- Sits between two ball bearings on the axis about which a drone's motor tilts, and keeps their inner rings apart.
- Datum: the middle of the tilt axis. The bearings' inner sides lie at 32 mm either way, where the housing's shoulders hold the outer rings.
- Bearings: 12 x 24 x 6 mm; the inner ring is 15.8 mm outside.
- A shaft of 11.97 mm is pushed through from one end after the bearings and this piece are in place, where nobody can reach in to line it up. Its M10 thread goes in first, then a chamfer that widens from 11 mm to the full 11.97 mm.
- The housing's bore between the bearings is 21 mm.
- An M10 nut on the shaft clamps inner rings and spacer end to end.
- It swings with the shaft by 30° either way; the housing stands still.
- 4,000 are needed each year.

Length matters most here. The spacer is faced to 64 mm, the distance between the housing's shoulders, so tightening the nut clamps the inner rings without loading the balls sideways.

Its ends are 15 mm across, inside the 15.8 mm rings, so they touch nothing that stands still. The bore of 12.2 mm slides over the shaft.

A plain sleeve would drop to the bottom of the 21 mm housing bore, and the shaft would strike its end. A collar of 20.4 mm in the middle holds it within 0.3 mm of centre, and still swings clear once the shaft has lifted it true. The collar's flanks slope down to the 15.6 mm body.

The load is plain compression, so 6061-T6 does, and it is light. The piece is drilled through and turned from both ends up to the collar.

The model, in OpenSCAD:

```openscad
// Tilt spacer.

$fn = 96;

BLOCK_HALF = 38;
BEARING_WIDTH = 6;  // 6901

SPACER_HALF = BLOCK_HALF - BEARING_WIDTH;

// (radius, height) of the upper half, from the end face to the collar
HALF_OUTLINE = [
    [6.1, SPACER_HALF],
    [7.5, SPACER_HALF],
    [7.8, SPACER_HALF - 0.3],
    [7.8, 6],
    [10.2, 3.6]
];

// its collar centres it in the block's bore, for the shaft
TILT_SPACER = concat(
    [for (p = HALF_OUTLINE) [p[0], -p[1]]],
    [for (i = [len(HALF_OUTLINE) - 1 : -1 : 0]) HALF_OUTLINE[i]]
);

rotate_extrude()
    polygon(TILT_SPACER);
```
